The idler end of a belt conveyor slides on top of a post to tension the belts. Four screws then clamp it. They need threads that travel along with it.

- The screws are M4, in a square of 13.4 mm, and come down from above through slots 4.5 mm wide in the post's top.
- Two horizontal bores of 8.2 mm, 13.4 mm apart, run along the sliding direction, with their axes 9 mm below the post's top. Each lies under two screws and is 22.5 mm deep from the post's outer face.
- The post is 25 mm square. The threads start centred in it and move 4 mm outward.
- The screws end 12.4 mm below the post's top.
- The belts pull the sliding end with 80 N in all, and friction must hold it.
- The threads must not turn or drop when the screws are loosened.
- Two per conveyor, 240 a year.

Round bores suggest round nuts. Each is a length of drawn 8 mm bar with two M4 threads across it, 13.4 mm apart. It slides in its 8.2 mm bore, and the two screws keep it from turning. One bar serves two screws, so nothing small can be lost in the post.

The bar is 19.4 mm long, which leaves 3 mm beyond each thread's axis and 0.3 mm to the end of the bore.

Tightened, the nut is drawn up against the bore on both sides of the slot. At a friction of 0.15, holding 80 N takes 530 N of clamping, or about 133 N a screw, which M4 gives easily. The screws engage about 7.5 mm of the 8 mm.

Stainless 303 bar needs no turning: it is sawn to length, then drilled and tapped in a jig.

CAD program (CadQuery, mm):

```python
"""Tension nut. A round bar along x, the sliding direction, that takes two of the four clamping screws. Origin in the bar's middle"""

import cadquery as cq


def across(length, middle=0):
    return middle - length / 2, middle + length / 2


IDLER_HEAD_PITCH = 13.4
TENSION_NUT_D = 8
TENSION_NUT_L = IDLER_HEAD_PITCH + 6

bar = cq.Workplane("YZ").circle(TENSION_NUT_D / 2).extrude(TENSION_NUT_L / 2, both=True)

bores = (
    cq.Workplane("XY", origin=(0, 0, TENSION_NUT_D / 2))
    .pushPoints([(x, 0) for x in across(IDLER_HEAD_PITCH)])
    .circle(4 / 2)
    .extrude(-TENSION_NUT_D)  # tapped through
)

result = bar.cut(bores)
```
